Two cheeks, 28 mm apart between their middles, guard the pilot's camera at the nose of a racing quadcopter and join its floor and roof; 6,000 are needed a year. From the camera's pivot, the roof's underside is 15 mm up, with an M3 screw 4.5 mm ahead, and the floor's top is 16.5 mm down, with M3 screws 7.5 mm ahead and 11.5 mm behind; the floor is 3 mm thick and ends 12.3 mm ahead. A soft plug of 12 x 7 mm, centred 2 mm behind the pivot, locates the camera, and a screw head of 3.8 mm diameter, 4.6 mm behind the pivot, swings with it and has to be stopped at 20° either way; in the middle of this swing the camera looks 20° up, so it tilts from level to 40° up. An M2 screw for a cross bar passes 16.3 mm ahead and 16 mm down. The 20.5 mm lens reaches 17.5 mm ahead, and the cheeks take the first knock in a crash.

Because the cheeks hit first, and carry M3 threads in their edges, I mill them from 7075-T6 aluminium. At 5 mm thick they leave 1 mm of metal on each side of a thread, less at its chamfered mouth. The three threads are 7 mm deep and are drilled on edge in a jig.

The profile is the same from either face, so one piece serves both sides and needs one set of fixtures. Its front edge reaches about 21 mm ahead of the pivot and slopes back toward the roof, with one corner 20 mm ahead at 9 mm up and the next 15 mm ahead at the roof. With these corners only 17 and 9 mm ahead, the lens's upper rim would stand out of the profile: by about 1 mm when the camera looks level and about 2.5 mm at 25° up. The rim swings at most 20.3 mm from the pivot, and up to the roof the edge comes no nearer to it than 20.5 mm, so up to that height the rim stays behind the edge at every tilt. Beyond about 17° up, the top of the rim rises above the cheeks, by about 4 mm at 40°, and there they don't cover it. A toe runs down to the floor's underside, 1.4 mm in front of the floor's edge, and shields it.

The 12 x 7 mm window does two jobs. It keys the plug, and its flanks stop the swinging screw: at 20° the head reaches 4.6 x sin 20° + 1.9 = 3.47 mm from the middle, against 3.5 mm. Two further openings take out weight, and the outer edges have a 0.6 mm chamfer.

The model, in CadQuery:

```python
"""Cage side. Lies flat, with the camera's pivot at the origin: X points to the craft's tail, so that ahead is minus, and Y is up. Both sides of the cage are this piece."""

import cadquery as cq

M2_HOLE = 2.2
PLATE_T = 3
ARM_T = 5.5
ARM_Z = 5
BAY_H = 23
BOTTOM_Z, MIDDLE_Z = ARM_Z - PLATE_T, ARM_Z + ARM_T
DECK_Z = MIDDLE_Z + PLATE_T
TOP_Z = DECK_Z + BAY_H
PIVOT_Z = 21.5
CAGE_T = 5
CAGE_EDGE = 0.6
CAGE_TOP, CAGE_FOOT, CAGE_TOE = TOP_Z - PIVOT_Z, ARM_Z - PIVOT_Z, BOTTOM_Z - PIVOT_Z
CAGE_TOP_SCREW, CAGE_FOOT_SCREWS, CAGE_THREAD = -4.5, (-7.5, 11.5), 7
INSERT_KEY = (12, 7)
INSERT_SHIFT = 2
CHIN = (-16.3, -16)


def outline(corners):
    """A polygon whose corners (x, y, radius) are rounded one by one."""
    points = [c[:2] for c in corners]
    shape = cq.Sketch().polygon(points + points[:1])
    for x, y, radius in corners:
        shape = shape.reset().vertices(cq.selectors.NearestToPointSelector((x, y, 0))).fillet(radius)
    return shape.reset()


def cage_profile():
    """Up to the roof, its front edge stays ahead of the lens's rim at every tilt."""
    return outline([(-15, CAGE_TOP, 2), (-20, 9, 8), (-21, -7, 3), (-19.6, -16.4, 2), (-16, CAGE_TOE, 1), (-13.7, CAGE_TOE, 0.8), (-13.7, CAGE_FOOT, 1.3), (16, CAGE_FOOT, 1), (16, -8, 3), (12.4, -1, 6), (12.4, 8, 4), (4, CAGE_TOP, 3)])


def insert_key():
    """The cage's window; the head of the camera's second screw meets its flanks at both ends of the tilt."""
    return cq.Workplane("XY", origin=(INSERT_SHIFT, 0, 0)).box(*INSERT_KEY, CAGE_T).edges("|Z").fillet(1.5)


base = cq.Workplane("XY", origin=(0, 0, -CAGE_T / 2))
front_window = base.placeSketch(outline([(-9, 8, 1.3), (-14, 5.5, 1.3), (-17.4, -7.6, 1.3), (-11.5, -10.5, 1.3), (-9, -4, 1.3)])).extrude(CAGE_T)
foot_window = base.placeSketch(outline([(-3.5, -8, 1.3), (-3.5, -13.5, 1.3), (7.5, -13.5, 1.3), (7.5, -8, 1.3)])).extrude(CAGE_T)
chin_hole = base.pushPoints([CHIN]).circle(M2_HOLE / 2).extrude(CAGE_T)
top_thread = cq.Workplane("XZ", origin=(CAGE_TOP_SCREW, CAGE_TOP, 0)).circle(1.5).extrude(CAGE_THREAD)
foot_threads = cq.Workplane("XZ", origin=(0, CAGE_FOOT, 0)).pushPoints([(y, 0) for y in CAGE_FOOT_SCREWS]).circle(1.5).extrude(-CAGE_THREAD)

side = (
    base.placeSketch(cage_profile())
    .extrude(CAGE_T)
    .faces("|Z")
    .edges()
    .chamfer(CAGE_EDGE)
    .cut(insert_key())
    .cut(front_window)
    .cut(foot_window)
    .cut(chin_hole)
    .cut(top_thread)
    .cut(foot_threads)
)

result = side
```
